A track's front axle slides in a slot in the hull wall to tension the belt. This part sits inside the hull, moves the axle and anchors it.

- Datum: axle axis at mid slot; x forward, z up.
- Slot in the wall: 10.2 mm high, ends at x = ±20.1. Axle travel ±15 mm.
- An M6 bolt comes through the hollow axle and must clamp axle and wall together.
- An M5 x 45 adjusting screw enters through the nose wall (outer face x = 44, inner 42.5) at z = -9, 6.35 mm in from the hull wall.
- Above z = -1 the nose slopes back at 45 degrees from x = 44; its skin is 1.5 mm thick.
- Belt pull on the axle: about 200 N, rearward.
- Dust must not enter by the slot wherever a taut belt sets the axle: x = -2 to +15.
- 200 a year.

Besides pulling and clamping, this piece can close the slot if it is long enough. I saw it from 12.7 x 22.2 mm flat bar in 6061-T6, 60 mm long, reaching 37 behind the bolt and 23 ahead. Fully forward, its rear end still covers the slot's end by 1.9 mm.

The M6 thread runs through the full 12.7 mm thickness. The adjusting screw's thread lies 9 mm below it, in the middle of the thickness, so it lines up with the hole in the nose. Only the front 12 mm is tapped M5. Behind that a 5.5 mm hole lets the screw run through as the block comes forward. The screw must be a fully threaded one: at full travel the block's thread begins 6 mm under the nose's outer face, where the head bears. A part-threaded M5 x 45, with 22 mm of thread, would stop the block at about x = -2, and the belt couldn't be drawn any tighter.

At full travel a square upper front corner would hit the sloping nose. A 5 mm bevel clears the skin by about 0.9 mm. Holes and threads are made in a jig, and the bevel is milled.

The part in CadQuery (millimetres):

```python
"""Tension block, drawn in side view: x is forward, y is up (the brief's z), and z = 0 is the middle of the thickness.
The lock bolt's thread is at the origin; the tension screw runs under it."""

import cadquery as cq

CLEAR = {2: 2.4, 3: 3.4, 4: 4.5, 5: 5.5, 6: 6.6}
BLOCK_X, BLOCK_H, BLOCK_T = (-37, 23), 22.2, 12.7  # tension block; it shuts the wall's slot wherever a taut belt sets it
BLOCK_BEVEL = 5  # clears the nose's lip
TENSION_DROP, TENSION_THREAD = 9, 12  # tension screw under the axle


def hole_shape(*steps, point=True):
    """The room that a drill leaves under z = 0: steps of (diameter, depth), and its point."""
    points, z = [(0, 0)], 0
    for d, depth in steps:
        points += [(d / 2, -z), (d / 2, -depth)]
        z = depth
    points.append((0, -z - 0.3 * d * point))
    return cq.Workplane("XZ").polyline(points).close().revolve(360, (0, 0), (0, 1))


(back, front), top = BLOCK_X, (BLOCK_H - TENSION_DROP) / 2
screw = cq.Plane(origin=(back, -TENSION_DROP, 0), xDir=(0, 1, 0), normal=(-1, 0, 0))

block = (
    cq.Workplane("XY", origin=(back, top - BLOCK_H, 0))
    .box(front - back, BLOCK_H, BLOCK_T, centered=(False, False, True))
    .edges(">X and >Y")
    .chamfer(BLOCK_BEVEL)
)
block = block.cut(cq.Workplane("XY").circle(6 / 2).extrude(BLOCK_T, both=True))

clearance = hole_shape((CLEAR[5], front - back - TENSION_THREAD)).val().moved(cq.Location(screw))
thread = cq.Workplane(screw).circle(5 / 2).extrude(-(front - back))
block = block.cut(cq.Workplane(obj=clearance)).cut(thread)

result = block
```
